- Lever in the handle of a car-charging plug. A finger pulls it, or a thumb presses it, to release the plug's latch.
- Datum: its pivot, a pin 4 thick. x runs to the rear, z up.
- It sits in a slot 9.6 wide. The slot's front edge is at x = -15 and its rear edge at x = 8; these are the lever's stops. The front edge ends at z = -6; above it the slot runs on forward for the latch.
- The handle's top is at z = 8. The opening for the hand lies below, and the finger pulls rearward at about z = -23.
- The latch's tail has a flat top at z = 3, from x = -25 to -17. It must be pushed down by at least 3, and a spring returns it.
- About 10 N from the finger.
- Gloves, rain, -25 to 45 °C; flame-retardant material is required near the contacts.
- 1600 a year.

A rearward pull has to become a downward push, so this is a bell crank. Its nose bears on the latch's tail 20.5 ahead of the pivot. A 12 degree pull lowers it by 4.3, more than the 3 asked. With the finger 23 below the pivot, 10 N gives about 11 N at the nose.

The slot's edges are the stops. The front face rests on one with 0.05 of play. The back of the blade is drawn 12 degrees off upright, so it lands flat on the other at full pull. The pad on top stands 1.5 above the handle, where a gloved thumb finds it.

At 1600 a year with this outline, moulding is the obvious process. Flame-retardant polycarbonate is tough in frost. The lever is 9 wide, and pockets 3 deep from both sides leave a 3 mm web, which avoids thick sections that would sink. The faces have 1 degree of draft from the middle parting.

The model, in build123d:

```python
"""Plug trigger. A bell crank: the finger pulls its blade, or the thumb presses its pad, and its nose bears on the latch's tail.

The origin is on the axis of the plug's nose; the pivot stands at x = 168, z = 31.
"""

from build123d import *

Y = Vector(0, 1, 0)
PLUG_TOP = 39
LATCH_W = 9
LATCH_END = 151
LATCH_TAIL = 34
TRIGGER_PIVOT, TRIGGER_WINDOW, TRIGGER_PULL = (168, 31), (153, 176), 12


def side(y=0):
    """Sketch plane (x, z), facing -y."""
    return Plane.XZ.offset(-y)


def about(centre, points):
    return [(centre[0] + u, centre[1] + v) for u, v in points]


def outline(on, points):
    """A face through corners (u, v) or (u, v, radius)."""
    with BuildSketch(on) as sketch:
        Polygon(*[p[:2] for p in points], align=None)
        for u, v, radius in (p for p in points if len(p) > 2):
            fillet(sketch.vertices().sort_by_distance((u, v, 0))[0], radius)
    return sketch.sketch


def circles(on, d, at=((0, 0),)):
    with BuildSketch(on) as sketch:
        with Locations(*at):
            Circle(d / 2)
    return sketch.sketch


def turned_about(centre, angle, *points):
    """Points (u, v) from a centre, turned round it."""
    return about(centre, [tuple(Vector(p).rotate(Axis.Z, angle))[:2] for p in points])


def rocker(profile, pockets, pivot):
    """A lever of the latch's width, cored out from both sides."""
    extrude(outline(side(), profile), LATCH_W / 2, taper=1)
    for pocket in pockets:
        extrude(outline(side(-LATCH_W / 2), [(*p, 0.6) for p in pocket]), 3, dir=Y, taper=1, mode=Mode.SUBTRACT)
    extrude(circles(side(), 4.2, [pivot]), LATCH_W / 2, taper=-1, mode=Mode.SUBTRACT)
    mirror(about=Plane.XZ)


(x, z), (fore, rear), nose, top = TRIGGER_PIVOT, TRIGGER_WINDOW, LATCH_END - 3.5, PLUG_TOP + 1.5
back = turned_about(TRIGGER_PIVOT, -TRIGGER_PULL, (rear - x - 0.05, -28), (rear - x - 0.05, -4))
profile = [(fore + 0.05, LATCH_TAIL + 1.5, 1), (fore + 0.05, 17, 6), (160, 11, 10), (160, 0, 1.5), (*back[0], 1.5), back[1], (rear - 1, top, 3),
           (nose - 3, top, 1.5), (nose - 3, LATCH_TAIL + 2), (nose, LATCH_TAIL), (nose + 2, LATCH_TAIL + 1.5)]
pockets = [[(fore + 1.8, z - 5.5), (fore + 1.8, 18), (162, 12), (162, 3), (168.3, 5.5), (172.8, z - 5.5)],
           [(fore + 1.8, z - 3.9), (x - 3.9, z - 3.9), (x - 3.9, z + 3.9), (x + 3.7, z + 3.9), (x + 3.7, z - 3.9), (rear - 2.6, z - 3.9),
            (rear - 2.6, top - 1.8), (nose - 1.2, top - 1.8), (nose - 1.2, top - 3.4), (fore + 1.8, top - 3.4)]]
with BuildPart() as part:
    rocker(profile, pockets, TRIGGER_PIVOT)

result = part.part
```
